This part turns a coupling's torque into belt pull in a linear axis, and an equal one idles at the far end.
- Belt: AT5, 60 wide, half a turn of wrap, 160 mm of travel a turn. Each run pulls 1,250 N at rest; peak torque is 32 N m, speed 1,125 rpm.
- Measured from the middle, to both sides: ball bearings of 30 mm bore sit from 32.5 to 45.5. A loose guide ring, 1.5 thick, lies between each bearing and the toothed part.
- Either end takes an 18 mm expanding plug, or an 18 mm shaft with a 6 mm key to DIN 6885.
- Room: it goes in through a 55 mm bore. Screw passages begin 50.25 from the middle.
- Dry, indoors, years of reversing duty.
- 400 a year.

At 5 mm pitch, 160 mm a turn means 32 teeth. The rings and bearings leave a toothed face 62 wide, so the belt has 1 mm on each side.

Teeth and hollow shaft are one piece of C45, with no joint to work loose under reversing torque. It is turned, bored 18 H7 right through, hobbed, broached and ground on both journals. Tooth edges are rounded to 0.4 mm to spare the belt.

Journals are 30.01 mm, a press fit for the inner rings. Beyond them the shaft drops to 29, so the bearings slide on freely. It is 100 long and stops 0.25 mm short of the screw passages.

The keyway's corners leave 2.3 mm of wall. Were the whole tube that thin, 32 N m would give 32,000 / (2 x π x 13.3² x 2.3) = 12.5 MPa in torsion, which C45 carries easily.

CAD program (build123d, mm):

```python
"""Pulley. Toothed pulley and hollow shaft in one, about z."""

import math
from build123d import *

SIDES = (-1, 1)
TOOTH_H = 1.2
TEETH = 32
PULLEY_D = 49.7
PULLEY_FACE = 62
PULLEY_L = 100
PULLEY_LAND, PULLEY_TIP_R = 1.1, 0.4  # top of a pulley tooth, and its rounded edges
HOB_MODULE, HOB_ANGLE = 1.5, 20  # in place of an AT5 form hob: the grooves' flanks are involutes within 0.03 of AT5's straight ones
PULLEY_END_D = 29
JOURNAL_D = 30.01  # k5
PULLEY_CHAMFER = 0.5
DRIVE_BORE = 18  # H7: the expanding hub of the user's elastomer coupling clamps in it without play; a keyed stub has its keyway to DIN 6885
KEYWAY_W = 6
KEYWAY_TO = 11.8
FLANGE_T = 1
FLANGE_HUB_H = 0.5
BEARING_W = 13
BEARING_X = PULLEY_FACE / 2 + FLANGE_T + FLANGE_HUB_H
CIRCLIP_X = BEARING_X + BEARING_W


def involute(r):
    """The angle by which a pulley tooth's flank has turned at radius r."""
    roll = math.acos(HOB_MODULE * TEETH / 2 * math.cos(math.radians(HOB_ANGLE)) / r)
    return math.tan(roll) - roll


def groove_flank(r, way):
    """A point on the flank of the groove that is centred on +x."""
    angle = math.pi / TEETH - PULLEY_LAND / PULLEY_D - involute(PULLEY_D / 2) + involute(r)
    return r * math.cos(angle), way * r * math.sin(angle)


root, tip = PULLEY_D / 2 - TOOTH_H, PULLEY_D / 2 + 0.1
with BuildSketch() as groove:
    with BuildLine():
        for way in SIDES:
            ThreePointArc(*[groove_flank(r, way) for r in (root, (root + tip) / 2, tip)])
        ThreePointArc(groove_flank(root, -1), (root, 0), groove_flank(root, 1))
        Line(groove_flank(tip, -1), groove_flank(tip, 1))
    make_face()
bore, stub, end, c = DRIVE_BORE / 2, PULLEY_END_D / 2, PULLEY_L / 2, PULLEY_CHAMFER
with BuildPart() as pulley:
    with BuildSketch(Plane.XZ):
        Polygon((bore, 0), (JOURNAL_D / 2, 0), (JOURNAL_D / 2, CIRCLIP_X), (stub, CIRCLIP_X + 2 * c), (stub, end - c), (stub - c, end), (bore + c, end), (bore, end - c), align=None)
        mirror(about=Plane.XZ)
    revolve(axis=Axis.Z)
    with BuildSketch() as rim:
        Circle(PULLEY_D / 2)
        with PolarLocations(0, TEETH):
            add(groove.sketch, mode=Mode.SUBTRACT)
        fillet([v for v in rim.vertices() if math.hypot(v.X, v.Y) > root + TOOTH_H / 2], PULLEY_TIP_R)
        Circle(stub, mode=Mode.SUBTRACT)
    extrude(amount=PULLEY_FACE / 2, both=True)
    with BuildSketch():
        Rectangle(KEYWAY_TO, KEYWAY_W, align=(Align.MIN, Align.CENTER))
    extrude(amount=end, both=True, mode=Mode.SUBTRACT)

result = pulley.part
```
